Each driven wheel of a small hospital robot turns on its own shaft, which a belt pulley drives. Design that shaft. Distances run outward from the inner face of the inner bearing.
- Two 6001 bearings (bore 12, inner ring 17.1 across) at 0 to 8 and 26 to 34. Their inner rings turn with the shaft.
- Loose spacers of 12.2 mm bore fill 8 to 26 and 34 to 43, a pulley 43 to 62 and the wheel's hub 62 to 76. Pulley and hub have 12 mm bores with keyways for a 4 x 4 key.
- A washer of 20 x 1.5, bore 5.3, bears on the hub's outer face and must clamp the whole stack.
- Wheel load: up to 300 N radially, 81.5 from the datum, with 180 N sideways, 75 from the axis. Torque: 4 N·m peak.
- The wheel must come off from outside with a hand tool.
- Dry indoor use with lint; 80 a year.

The wheel overhangs the outer bearing, so bending rules. Where the keyway starts the moment is 300 x 36.5 + 180 x 75 = 24.5 N·m. On 129 mm³ that makes 190 MPa, about half the yield of C45 bar. That covers single knocks only: the shaft turns, so its bending reverses every turn, and the keyway's end about doubles the stress. In daily rolling a wheel carries at most half of the robot's 15 kg, or 74 N. Turns add a sideways force, taken at 0.6 of that as in the peak load, or 44 N. That makes 74 x 36.5 + 44 x 75 = 6.0 N·m and 47 MPa, or 94 MPa at the notch, less than half of the 200 MPa and more that C45 bears in lasting reversed bending.

The shaft is turned from bar. A head of 15.5 mm forms the shoulder: it bears on the inner ring but stays inside its 17.1 mm, clear of the seal. The first 34 mm are 12.01 mm across, a light press in both bearings. From there the shank is 11.97 mm, so spacer, pulley and wheel slide on by hand.

One keyway, 4 wide, 2.5 deep and 28 long, serves pulley and hub with a single key. The shaft ends at 75 mm, 1 mm inside the hub's face, so that the washer presses on the hub and not on the shaft. An M5 thread, 13 mm deep, takes the clamping screw.

CAD program (CadQuery, mm):

```python
"""Axle. The origin is on the shoulder of its head."""

import cadquery as cq

PITCH = {2.5: 0.45, 3: 0.5, 4: 0.7, 5: 0.8, 6: 1.0}
GRIP, SLIDE = 0.01, 0.03  # a shaft over size in a bearing, and under size in a hub
AXLE_D, AXLE_END, AXLE_HEAD, KEY_W, KEY_X = 12, 140, (15.5, 3), 4, (110, 138)
BRACKET_X = 99
BEARING_X = (65, 91)


def tapped(z, size, depth):
    """A blind thread down from z, drilled two pitches deeper."""
    drill = size - PITCH[size]
    bottom = z - depth - 2 * PITCH[size]
    return turned([
        (0, z), (size / 2, z), (size / 2, z - depth), (drill / 2, z - depth),
        (drill / 2, bottom), (0, bottom - 0.3 * drill),
    ])


def turned(points):
    """A profile of (radius, z) revolved about Z."""
    return cq.Workplane("XZ").polyline(points).close().revolve(360, (0, 0), (0, 1))


KEY_DEPTH, AXLE_THREAD = 2.5, 13  # DIN 6885
AXLE_SEAT, AXLE_SHANK, SEAT_L = AXLE_D + GRIP, AXLE_D - SLIDE, BRACKET_X - BEARING_X[0]

seat, r, end, (head, thick) = AXLE_SEAT / 2, AXLE_SHANK / 2, AXLE_END - BEARING_X[0], AXLE_HEAD

axle = turned([
    (0, -thick), (head / 2, -thick), (head / 2, 0), (seat, 0), (seat, SEAT_L),
    (r, SEAT_L + 0.5), (r, end - 0.5), (r - 0.5, end), (0, end),
])
keyway = (
    cq.Workplane("YZ", origin=(AXLE_D / 2 - KEY_DEPTH, 0, sum(KEY_X) / 2 - BEARING_X[0]))
    .slot2D(KEY_X[1] - KEY_X[0], KEY_W, 90)
    .extrude(KEY_DEPTH)
)

result = axle.cut(keyway).cut(tapped(end, 5, AXLE_THREAD))
```
